A robot gripper's arms and links turn between two plates, and this is the upper one, clamped by M3 screws on three journal ends at x 0, y -12.25 and at x 9.5, y -33.7 and +33.7 mm, where x runs rearward and y to the right from midway between two gear axes. The driving gear at x 0, y 12.25, 28.4 mm across, may reach into the plate's height, and its servo arm sweeps there too, 18.4 mm long, from 5 to 60 degrees forward of the line to the other gear; a bracket with its nut fills x 16 to 24, y -3.8 to 2.1, and nothing may stand behind x 23. Each outer pivot is pushed rearward and inward with up to 15 N, shared with the lower plate, and 1,000 plates a year are wanted.

All three pivots are clamped, so this plate needs clearance holes and no fits: 3.2 mm for M3, cut by laser with the outline in 1.9 mm 5052 aluminium.

The driving gear settles the shape. A straight bar between the outer pivots would lie on it if the servo sets it high, so the plate is cut back to a 14.8 mm radius, 0.6 mm outside the teeth. A bridge runs round behind the gear to the right pivot, and the servo arm sweeps free in front of it.

Behind the bridge a notch clears the bracket and its nut. Between notch and gear the plate is narrowest, about 3 mm. If it takes half the push, 7.5 N x 29 mm gives at most 218 N mm there. Over a section modulus of 1.9 x 3² / 6 = 2.85 mm³ that is 76 MPa, well below the sheet's yield. Inside corners have a 1 mm radius.

CAD program (build123d, mm):

```python
"""Gripper base."""

import math
from build123d import *

SHEET = 1.9  # all plates and brackets
CLOSE_HOLE = 3.2  # M3, close
EYE_R = 4  # round ends of links and brackets
INSIDE_R = 1  # inside corners of cut outlines
GEAR_Y = 12.25
OUTER_DX, OUTER_DY = 9.5, 21.45  # from an arm's pivot to its link's
TIP_R = 14.2
BASE_FRONT = [(2, -11), (4.8, -4), (5.5, 12), (5.5, GEAR_Y + OUTER_DY)]  # outlines from the middle between the gears
BASE_REAR = [(13.2, 35.2), (19.5, 20), (20.3, 11.5), (22.3, 11.5)]
BASE_NOTCH = [(22.3, 4.3), (15.5, 4.3)]  # round the carrier and its nut
BASE_NECK = [(15.5, -1.7), (3, -15.7)]
GEAR_ROOM = TIP_R + 0.6  # the base is cut back round the drive gear, whose height the servo sets


def corners(sketch, *points):
    """The sketch's corners nearest to these points."""
    return [sketch.vertices().sort_by_distance((*point, 0))[0] for point in points]


def inside_corners(sketch):
    """The sharp corners that point into a sketch's outline."""
    face, found = sketch.face(), []
    for vertex in face.outer_wire().vertices():
        a, b = [edge.tangent_at(0) if (edge @ 0 - Vector(vertex)).length < 0.001 else -edge.tangent_at(1) for edge in face.edges() if vertex in edge.vertices()]
        if a.get_angle(b) < 165 and not face.is_inside(Vector(vertex) + (a + b).normalized() * 0.05):
            found.append(vertex)
    return found


def bar(start, end, width):
    """A strip with round ends about two points."""
    run = Vector(end) - Vector(start)
    with BuildSketch() as strip:
        with Locations(Vector(start) + run / 2):
            SlotCenterToCenter(run.length, width, rotation=math.degrees(math.atan2(run.Y, run.X)))
    return strip.sketch


BASE_PIVOTS = [(0, -GEAR_Y), (OUTER_DX, -GEAR_Y - OUTER_DY), (OUTER_DX, GEAR_Y + OUTER_DY)]  # driven arm, left link, right link


def base_outline(rear, hole):
    """The bar from the left link's pivot to the driven arm's, and the bridge behind the horn to the right link's."""
    with BuildSketch() as outline:
        add(bar(BASE_PIVOTS[0], BASE_PIVOTS[1], 2 * EYE_R))
        Polygon(*reversed([*BASE_FRONT, *rear, BASE_NECK[-1]]), align=None)
        with Locations(BASE_PIVOTS[2]):
            Circle(EYE_R)
        with Locations(*BASE_PIVOTS):
            Circle(hole / 2, mode=Mode.SUBTRACT)
    return outline.sketch


with BuildPart() as base:
    with BuildSketch() as outline:
        add(base_outline([*BASE_REAR, *BASE_NOTCH, BASE_NECK[0]], CLOSE_HOLE))
        with Locations((0, GEAR_Y)):
            Circle(GEAR_ROOM, mode=Mode.SUBTRACT)
        fillet(inside_corners(outline), INSIDE_R)
        horns = [v for v in outline.vertices() if math.isclose(math.hypot(v.X, v.Y - GEAR_Y), GEAR_ROOM)]
        fillet([*horns, *corners(outline, BASE_REAR[-1], BASE_NOTCH[0])], INSIDE_R)
    extrude(amount=SHEET)

result = base.part
```
